This ring caps the column of a ball-throwing robot and lets the head above it swing left and right.

Datum: swing axis and the ring's top face; depths go down, y is rearward.
- Two 6810 bearings (50 x 65 x 7): their inner rings sit on the neck's spigot at depths 0 to 7 and 15 to 22.
- Swing servo hangs below: ear holes at x = ±24, y = 38.9 and 48.9, ears' upper face at depth 44.
- The head's two stop lugs arrive at depth 25 to 32, radius 33 to 38, in front; they allow 25° each way. A stalled servo drives them with 7.2 N m.
- Column: inner wall 40.5 mm ahead of the axis, with a screw at depth 34; side walls at x = ±41, with M3 thumb screws at y = 49, depth 46. A collar's top lies at depth 10.
- Three leads must pass at (−34, 30.5); the largest plug is 12 x 7.4 mm.

A 45 N push on the head, 208 mm above the top face, must be held. 10,000 yearly.

45 N acts 219 mm above the middle of the bearings: 9.9 N m, or about 660 N on each, since their centres are only 15 mm apart. That asks for a stiff seat, so the ring is injection moulded in glass-filled nylon.

The housing is 70 mm across. An 8 mm land between the seats gives both outer rings a shoulder. Each mould half forms one seat, so neither is an undercut.

The visible cap is 10 mm high with 2.5 mm walls. Four posts drop from it to the servo's ears; cores from above keep them hollow.

The front tab has two jobs. It takes the column's screw, and its sides are the swing stops. A stall pushes it with 7.2 / 0.035 = 206 N, about 35 MPa where it leaves the housing. Two side tabs hold inserts for the thumb screws.

A 15 mm hole passes the largest plug, which is 14.1 mm across its corners.

CAD program (CadQuery, mm):

```python
"""Pan ring. The swing axis is x = y = 0, z points up and the top face lies at z = 482, so a depth is 482 - z."""

import math
import cadquery as cq

WALL, DRAFT, DEEP_DRAFT = 2.5, 1.0, 0.6
PILOT = 2.3
INSERT_D = 4
COLUMN_R = 43
COLLAR_Z1 = 472
RING_R, RING_BACK, RING_TOP = 46.5, 62, 482
RING_FRONT_SCREW_Z, RING_SIDE_SCREW = 448, (49, 436)
CABLE_HOLE = (-34, 30.5)
CABLE_HOLE_D = 15
MODULE = 1
PAN_TEETH = 72
PAN_PINION = 18
SERVO_OFFSET = 10
EAR_Z, EAR_T, EAR_HOLES = -10, 2.5, [(10 + x, y) for x in (-24, 24) for y in (-5, 5)]
PINION_Z = 4.5
BEARING_OD = 65
BEARING_W = 7
LOW_BEARING_Z = 460
SECTOR_Z = 450
PAN_SERVO_Y = math.sqrt((MODULE * (PAN_TEETH + PAN_PINION) / 2) ** 2 - SERVO_OFFSET**2)
PAN_SERVO_Z = SECTOR_Z - PINION_Z
RING_TAB_X = 3


def slope(degrees):
    return math.tan(math.radians(degrees))


def peg(at, d, root, tip):
    """A boss or a cored hole from root to tip, d across at its tip."""
    length = abs(tip - root)
    return cq.Solid.makeCone(
        d / 2 + length * slope(DEEP_DRAFT), d / 2, length, cq.Vector(*at, root), cq.Vector(0, 0, tip - root)
    )


def pilot(at, d, mouth, floor):
    """A cored hole for a thread-forming screw, d across at its mouth."""
    return peg(at, d - 2 * abs(floor - mouth) * slope(DEEP_DRAFT), mouth, floor)


def d_prism(r, back, corner, start, end):
    """Round toward the front and square at the back, narrowing by the draft."""
    return (
        cq.Workplane("XY", origin=(0, 0, start))
        .moveTo(r, 0)
        .lineTo(r, back - corner)
        .tangentArcPoint((-corner, corner))
        .lineTo(corner - r, back)
        .tangentArcPoint((-corner, -corner))
        .lineTo(-r, 0)
        .threePointArc((0, -r), (r, 0))
        .close()
        .extrude(end - start, taper=DRAFT)
    )


def tab(centre, width, depth, root, tip):
    """A screw tab hanging from root to tip, width by depth at its root."""
    inset = 2 * (root - tip) * slope(DEEP_DRAFT)
    return (
        cq.Workplane("XY", origin=(*centre, tip))
        .rect(width - inset, depth - inset)
        .workplane(offset=root - tip)
        .rect(width, depth)
        .loft(ruled=True)
    )


def column_x(y, inset=0):
    """Half the width of the column's straight sides."""
    return COLUMN_R - inset + y * slope(DEEP_DRAFT)


under, ears, seat = RING_TOP - WALL, PAN_SERVO_Z + EAR_Z + EAR_T, BEARING_OD / 2 - 0.04
y, z = RING_SIDE_SCREW
wall = column_x(y, WALL) - 0.03
pan_posts = [(px - SERVO_OFFSET, PAN_SERVO_Y + py) for px, py in EAR_HOLES]

ring = d_prism(RING_R, RING_BACK, 10, COLLAR_Z1, RING_TOP).cut(
    d_prism(RING_R - WALL, RING_BACK - WALL, 7.5, COLLAR_Z1, under)
)

# bearing housing, servo posts and screw tabs
ring = ring.union(peg((0, 0), BEARING_OD + 5, under, LOW_BEARING_Z))
for at in pan_posts:
    ring = ring.union(peg(at, 6.4, under, ears))

between_walls = cq.Workplane("XY", origin=(0, 0, 400)).rect(2 * wall, 120).extrude(under - 400)
for s in (-1, 1):
    side_tab = tab((s * (34.7 + 45) / 2, y), 45 - 34.7, 8.6, under, z - 4.5)
    ring = ring.union(side_tab.intersect(between_walls))

tab_back = -seat - 0.3
front_tab = tab(
    (0, (tab_back - COLUMN_R) / 2), 2 * RING_TAB_X, tab_back + COLUMN_R, under, RING_FRONT_SCREW_Z - 4
)
column_bore = cq.Workplane("XY", origin=(0, 0, 400)).circle(COLUMN_R - WALL - 0.03).extrude(80)
ring = ring.union(front_tab.intersect(column_bore))

# bearing seats
low, high = LOW_BEARING_Z + BEARING_W, RING_TOP - BEARING_W
seats = (
    cq.Workplane("XZ")
    .polyline(
        [
            (0, LOW_BEARING_Z),
            (seat + 0.3, LOW_BEARING_Z),
            (seat, LOW_BEARING_Z + 0.5),
            (seat, low),
            (seat - 1.7, low),
            (seat - 1.6, high),
            (seat, high),
            (seat, RING_TOP - 0.5),
            (seat + 0.3, RING_TOP),
            (0, RING_TOP),
        ]
    )
    .close()
    .revolve(360, (0, 0, 0), (0, 1, 0))
)
ring = ring.cut(seats)

# servo screws
for at in pan_posts:
    ring = ring.cut(peg(at, 3.2, RING_TOP + 1, ears + 10))
    ring = ring.cut(pilot(at, PILOT, ears, ears + 11))

# front and side screws
ring = ring.cut(cq.Workplane("XZ", origin=(0, -32, RING_FRONT_SCREW_Z)).circle(PILOT / 2).extrude(38))
for s in (-1, 1):
    ring = ring.cut(cq.Workplane("YZ", origin=(s * 33.5, y, z)).circle(INSERT_D / 2).extrude(s * 36.5))

# cable hole
ring = ring.cut(cq.Workplane("XY", origin=(*CABLE_HOLE, under)).circle(CABLE_HOLE_D / 2).extrude(WALL))

result = ring
```
